Behind a one-unit fibre panel, 24 cables leave side by side at about 17 mm pitch, and this bar is where each is secured with a 2.5 mm cable tie; 4,000 bars are needed a year, for indoor racks. Taking the panel's front face and lower edge as datum, the lower fibres run at 18.7 mm height, ties must sit at least 113.1 mm back, nothing may reach beyond 171.5 mm, and the top of the unit below lies 0.85 mm under the edge. The bar fits between two coated steel arms whose bare inner faces are 436 mm apart, with 3.4 mm holes for 3.2 mm rivets 126 and 141.5 mm back and 5.5 mm up, and it bears 50 N of cable, downward or sideways.

Cables should rest on the bar and be tied down to it, so its top is a flat strip 32.5 mm wide with 24 T-shaped tongues at 17.5 mm pitch. A tie goes round the 4 mm neck; the 9 mm head stops it sliding off. Slots 3 mm wide round the head pass the 2.5 mm tie.

Those cut-outs leave the strip weak: flat, it would sag nearly 70 mm under 50 N at mid-span. A rear flange 12 mm high with a 5.8 mm return lip brings the bar's own bending down to about 0.7 mm. The section is lopsided and bows sideways as it sags, so only some 560 of its 860 mm⁴ count.

The material is 1.5 mm DC01 steel, turret-punched with a shaped tool for the tongues, given four bends and powder-coated. End tabs bend down to meet the arms, with two rivet holes each, which keep the joint from turning. At 435.6 mm long, the bar has 0.2 mm at each end for its own coat and the arm's. The rear corners are cut open, so the flange and tabs bend freely.

CAD program (FreeCAD, mm):

```python
"""Tie bar. A strip with two end tabs and a lipped rear flange; origin under the middle of its rear face."""

import FreeCAD as App
import Part
from FreeCAD import Vector

DEPTH = 150
SHEET = 1.5
BEND_R = 1
FRAME = 440  # over the two arms; passes the 450 between rack posts
COUNT = 24
ARM_SHEET = 2  # the flat blades alone take the cables' pull sideways
RIVET_YS, RIVET_Z, RIVET_HOLE = (126, 141.5), 5.5, 3.4  # kept bare, so that the rivets fit and bond the bar to the frame
BAR_PLAY = 0.2  # at each end, for the coats of bar and arm
BAR_L, BAR_W, BAR_H = FRAME - 2 * (ARM_SHEET + BAR_PLAY), 32.5, 12
BAR_Z = 0.5
BAR_LIP, BAR_CORNER = 5.8, 3.3  # return lip and open corners of the rear flange, which stiffens the bar
TIE_PITCH, TIE_BACK = 17.5, 12.5  # cut-outs, and their middle from the rear edge
CUT_W, CUT_L, CUT_R = 15, 11, 0.8
HEAD_W, HEAD_L, NECK_W, NECK_L = 9, 3, 4, 5  # T-shaped tongue


def round_upright(solid):
    """The solid with its upright edges rounded."""
    return solid.makeFillet(CUT_R, [e for e in solid.Edges if e.BoundBox.ZLength > 1])


def tie_cutout():
    """The opening round one T-shaped tongue."""
    front, neck_end = -CUT_L / 2, NECK_L - CUT_L / 2
    right = [
        (NECK_W / 2, neck_end),
        (NECK_W / 2, front),
        (CUT_W / 2, front),
        (CUT_W / 2, CUT_L / 2),
    ]
    head = [
        (-HEAD_W / 2, neck_end),
        (-HEAD_W / 2, neck_end + HEAD_L),
        (HEAD_W / 2, neck_end + HEAD_L),
        (HEAD_W / 2, neck_end),
    ]
    left = [(-x, y) for x, y in reversed(right)]
    points = [Vector(x, y, 0) for x, y in head + right + left]
    face = Part.Face(Part.makePolygon(points + points[:1]))
    return round_upright(face.extrude(Vector(0, 0, BAR_H)))


def bent_block(inset):
    """The bar's bent envelope, set in on all sides but the front."""
    length = BAR_L - 2 * inset
    block = Part.makeBox(
        length, BAR_W - inset, BAR_H - 2 * inset, Vector(-length / 2, -BAR_W, inset)
    )
    bends = []
    for edge in block.Edges:
        box = edge.BoundBox
        rear = box.XLength > 1 and box.YMin > -BAR_W / 2
        end = box.YLength > 1 and box.ZMin > BAR_H / 2
        if rear or end:
            bends.append(edge)
    return block.makeFillet(BEND_R + SHEET - inset, bends)


bar = bent_block(0).cut(bent_block(SHEET))

# of the floor, only the lip is there
floor_l, lip_l = BAR_L - 2 * SHEET, BAR_L - 2 * BAR_CORNER
floor = Part.makeBox(floor_l, 2 * BAR_W, SHEET, Vector(-floor_l / 2, -BAR_W, 0))
lip = Part.makeBox(lip_l, 2 * BAR_LIP, SHEET, Vector(-lip_l / 2, -BAR_LIP, 0))
floor = floor.cut(lip)

corner = round_upright(
    Part.makeBox(2 * BAR_CORNER, 2 * BAR_CORNER, BAR_H, Vector(-BAR_CORNER, -BAR_CORNER, 0))
)
corners = [corner.translated(Vector(x, 0, 0)) for x in (-BAR_L / 2, BAR_L / 2)]

cutout = tie_cutout()
cutouts = [
    cutout.translated(Vector((i - (COUNT - 1) / 2) * TIE_PITCH, -TIE_BACK, 0))
    for i in range(COUNT)
]

rivet_holes = [
    Part.makeCylinder(
        RIVET_HOLE / 2, BAR_L, Vector(-BAR_L / 2, y - DEPTH, RIVET_Z - BAR_Z), Vector(1, 0, 0)
    )
    for y in RIVET_YS
]

result = bar.cut(floor).cut(corners).cut(cutouts).cut(rivet_holes).removeSplitter()
Part.show(result)
```
